- Passes a small robot's motor torque from a pinion to a layshaft gear, in a closed, greased case.
- Turns on a fixed, ground steel pin, 2 mm across.
- Pinion: acetal, 12 teeth, module 0.4, 20°, profile shift +0.3, centre distance 10.0 mm.
- Layshaft gear: acetal, 17 teeth, same module and shift, centre distance 11.0 mm.
- Along the pin, from the case cover's inner face: pinion 0.45 to 3.05 mm, layshaft gear 1.1 to 2.85 mm. A frame boss 4.2 mm across faces the gear at 2.95 mm.
- Case wall: 8.2 mm from the pin's axis.
- 2 N at each mesh at peak, in both directions; 1,830 rpm at top speed.
- Two per robot, 120,000 a year.

Centre distances of 10 and 11 mm at module 0.4 both call for 38 teeth. The mates are shifted by +0.3, so this gear takes −0.3 and the distances stay standard. Its tips reach 7.9 mm, inside the case wall.

Both mates are acetal. I mould this one in nylon, PA6, because unlike plastics wear each other less. The teeth are 1.9 mm wide, and 1.7 mm of that meets the layshaft gear. With a form factor of 0.35, the stress is 2/(1.7 × 0.4 × 0.35) = 8 MPa, low enough for a tooth that is bent both ways.

A hub of 4.2 mm stands 0.75 mm out toward the cover. It keeps the teeth in line with their mates and off the cover, with 0.3 mm of end play in all. The other face is flat and runs against the boss; the gate stands there, outside the boss. The bore is 2.2 mm, for free running.

The part in CadQuery (millimetres):

```python
"""Idler gear. z = 0 is the teeth's face toward the cover, 0.9 mm from the cover's inner face; z points away from the cover, and the hub stands out to -z.
GEAR_X and CASE_X are the places of these two faces along the pin, from the robot's middle."""

import math
import cadquery as cq

AXLE_D = 2
RUNNING = 0.2
MODULE = 0.4
SHIFT = 0.3
BACKLASH = 0.05
Z_IDLER = 38
GEAR_X = 8.4
GEAR_W = 1.9
THRUST_D, END_PLAY = 4.2, 0.15  # diameter of the hub, which meets the cover, and of the frame's boss at the other face; the play at each end of the gear
CASE_X = 7.5


def teeth(count, shift, module=MODULE):
    """The outline of an involute spur gear with a tooth on +x."""
    pitch, angle = module * count / 2, math.radians(20)
    above, below = 1, 1.25
    base, tip, root = pitch * math.cos(angle), pitch + module * (above + shift), pitch - module * (below - shift)
    inv = lambda a: math.tan(a) - a
    half = lambda r: (module * (math.pi / 2 + 2 * shift * math.tan(angle)) - BACKLASH) / (2 * pitch) + inv(angle) - inv(math.acos(min(base / r, 1)))
    at = lambda r, a: (r * math.cos(a), r * math.sin(a))
    middle = (max(root, base) + tip) / 2
    step = math.tau / count
    outline = cq.Workplane("XY").moveTo(*at(root, -half(root)))
    for k in range(count):
        a = k * step
        outline = (
            outline.threePointArc(at(middle, a - half(middle)), at(tip, a - half(tip)))
            .lineTo(*at(tip, a + half(tip)))
            .threePointArc(at(middle, a + half(middle)), at(root, a + half(root)))
        )
        if k < count - 1:
            outline = outline.lineTo(*at(root, a + step - half(root)))
    return outline.close()


hub = cq.Workplane("XY").circle(THRUST_D / 2).extrude(-(GEAR_X - CASE_X - END_PLAY))

result = (
    teeth(Z_IDLER, -SHIFT)
    .extrude(GEAR_W)
    .union(hub)
    .faces("<Z")
    .workplane()
    .hole(AXLE_D + RUNNING)
)
```
